Hair and mop water must stay out of the hub motors of a hospital robot. Design the part that closes the inboard side of each wheel; 1,000 a year. It stands still while the rim turns round it at up to 153 rpm.

Datum is the wheel's axis and the inboard face of the stator carrier's flange, 53 mm across. A 34 mm pilot on the carrier goes on through your part into the motor bracket, which clamps against that flange with four M4 screws at 20 mm to each side and 10 mm above and below the axis. Your part sits in this joint, which passes 3.7 N m. The bracket's two ears lie against it too, and their corners reach 53 mm from the axis, across the rim's edge. The rim's bore is 99 mm, and its edge reaches 1 mm inboard of the datum face. The windings end 2.5 mm outboard of it. A 5 mm motor lead comes out 35 mm above the axis, in a push-in grommet for a 9 mm hole.

Since it is clamped between two machined faces, the part has to be flat and of even thickness, and a plain disc does that. I laser cut it from 1.21 mm 5052 aluminium and tumble the edges smooth; there is no bend and no tool.

The disc is 97.5 mm across, which leaves 0.75 mm to the turning rim. It lies on the flange, so the rim's edge overlaps it by 1 mm. But the gap runs straight in, and 0.75 mm stops neither mop water nor hair, which is about 0.1 mm thick: the disc alone wouldn't keep them out. So I glue a felt ring to its outboard face, 2 mm thick, 87 mm inside and 100 mm outside, which wipes the rim's bore and stays 0.5 mm short of the windings. It is greased once the glue has set, since glue doesn't hold on greased felt. The ring's drag is still to be measured. The grommet's 5.5 mm bore also leaves 0.25 mm round the lead, and a bead of silicone shuts it once the lead is through. The middle hole is 34.4 mm. The pilot can thus let the disc sit at most 0.2 mm off centre, and the gap stays above 0.5 mm. The felt, 0.5 mm larger in radius than the bore, is then still squeezed by at least 0.5 - 0.2 = 0.3 mm all round. Wheel load goes through the pilot and not through the sheet. The sheet's thickness also sets how far the bracket's ears stand off the turning rim: 1.21 - 1 = 0.21 mm. The tolerances of sheet, bearings and rim can use that up, so I ask the bracket's designer to have the ears' outboard face milled back by 0.5 mm wherever it lies more than 48 mm from the axis, before a wheel is built. That leaves 0.71 mm. Four 4.5 mm holes pass the screws, and a 9 mm hole takes the lead's grommet.

The model, in CadQuery, is the disc as it is cut; the felt ring is a piece of its own:

```python
"""Wheel cover, about the wheel's axis: Y up, Z outboard. z = 0 is its face on the motor bracket; the datum face lies at z = THIN."""

import cadquery as cq


def grid(wide, high, x=0, y=0):
    return [(x + a * wide / 2, y + b * high / 2) for b in (-1, 1) for a in (-1, 1)]


THIN = 1.21
CLEAR = {2: 2.4, 2.5: 2.9, 3: 3.4, 4: 4.5, 5: 5.5, 8: 8.5}
RIM_BORE = 99
CARRIER_PILOT = 34
CARRIER_SCREWS = grid(40, 20)
PHASE_HOLE = (0, 35)
PHASE_GROMMET = (9, 5.5, 13, 1.3)

cover = (
    cq.Workplane("XY")
    .circle(RIM_BORE / 2 - 0.75)
    .circle((CARRIER_PILOT + 0.4) / 2)
    .pushPoints(CARRIER_SCREWS)
    .circle(CLEAR[4] / 2)
    .pushPoints([PHASE_HOLE])
    .circle(PHASE_GROMMET[0] / 2)
    .extrude(THIN)
)

result = cover  # a felt ring, 87 inside, 100 outside and 2 thick, is glued to its outboard face
```
